A closed motor makes about 350 W of heat, and this fan has to blow it off the outside of the frame. It sits on the rear of the shaft, and the motor may run either way at up to 1,000 rpm.

Stations start at the shaft shoulder that the fan rests on, positive away from the motor. The seat is 20 mm across with a flat 8.5 mm from the centre, and a circlip holds the hub at 20 mm. The cowl is 153 mm inside up to station 40, then narrows to a grille at 66. Air enters there, within 50 mm of the centre, and must leave outward and forward. Bolt heads on the motor's side reach -7.8.

Keep at least 5 mm from everything fixed. The air may be at 40 °C. We need 30,000 a year, cheaply.

Since the motor runs both ways, the nine blades are straight and radial; curved ones would favour one direction. The fan is 134 mm across, which leaves 9.5 mm to the cowl, and its tips move at only 7 m/s. Polypropylene is strong enough for that and cheap to injection-mould.

The blades stand on a dished disc 2.4 mm thick. Their edges rise from the hub to full height at a radius of 38 mm, so the middle stays open for the air that comes in. The disc turns it outward. The blades end at station 39, before the cowl narrows.

The hub is 20 mm long, to fit between shoulder and circlip, and its flat takes the torque. Its bore needs draft to leave the mould, so a plain bore would hold the shaft at one end only. Three straight ribs in it press on the shaft by 0.15 mm when cold and centre the fan along the hub's length. A light grip is too small for a warm motor: polypropylene outgrows the steel by about 0.0014 mm per degree at this radius, so ribs that press by only 0.04 mm at 20 °C come loose at about 50 °C, and at 70 °C they stand 0.03 mm clear and the fan can rattle on its flat. Pressing by 0.15 mm leaves 0.08 mm at 70 °C.

The part in CadQuery (millimetres):

```python
"""Fan."""

import math

import cadquery as cq

FAN_SEAT_D = 20
FAN_FLAT = 8.5
FAN_HUB_L = 20
FAN_D, FAN_WALL, FAN_DISH, BLADES, BLADE_H, FAN_GRIP = 134, 2.4, 12, 9, 40, 0.15  # the grip must last when the warm hub outgrows the shaft


def outline(points):
    """A face through points (x, y) or (x, y, corner radius)."""
    corners = [p[:2] for p in points]
    sketch = cq.Sketch().polygon(corners + corners[:1])
    for x, y, radius in (p for p in points if any(p[2:])):
        sketch = sketch.vertices(cq.selectors.NearestToPointSelector((x, y, 0))).fillet(radius).reset()
    return sketch


def turned(points):
    """A solid about Z through points (r, z) or (r, z, corner radius)."""
    return cq.Workplane("XZ").placeSketch(outline(points)).revolve(360, (0, 0, 0), (0, 1, 0))


rim, hub = FAN_D / 2, FAN_SEAT_D / 2 + 3

blades = (
    cq.Workplane("XY")
    .polarArray((rim + hub) / 2 - 1, 0, 360, BLADES)
    .rect(rim - hub, 2.2)
    .extrude(BLADE_H, taper=0.6)
    .intersect(turned([(hub - 1, FAN_DISH + 1), (rim - 1.5, 1), (rim - 2.5, BLADE_H - 1, 5), (38, BLADE_H - 1, 8), (hub - 1, FAN_HUB_L - 3)]))
)

body = turned([(0, 0), (hub - 0.4, 0), (hub, FAN_DISH, 1), (rim - 3, 0), (rim, 0), (rim - 0.1, FAN_WALL), (rim - 3, FAN_WALL), (hub, FAN_DISH + FAN_WALL, 1), (hub - 0.2, FAN_HUB_L), (0, FAN_HUB_L)])

seat_r, flat = FAN_SEAT_D / 2 + 0.4, FAN_FLAT + 0.3
flat_y = math.sqrt(seat_r**2 - flat**2)
seat = (
    cq.Workplane("XY")
    .moveTo(flat, flat_y)
    .threePointArc((-seat_r, 0), (flat, -flat_y))
    .close()
    .extrude(FAN_HUB_L, taper=0.55)
)

# straight ribs centre the hub and grip along its length
ribs = (
    cq.Workplane("XY")
    .polarArray(FAN_SEAT_D / 2 - FAN_GRIP + 1, 60, 360, 3)
    .circle(1)
    .extrude(FAN_HUB_L)
)

result = body.union(blades).cut(seat).union(ribs)
```
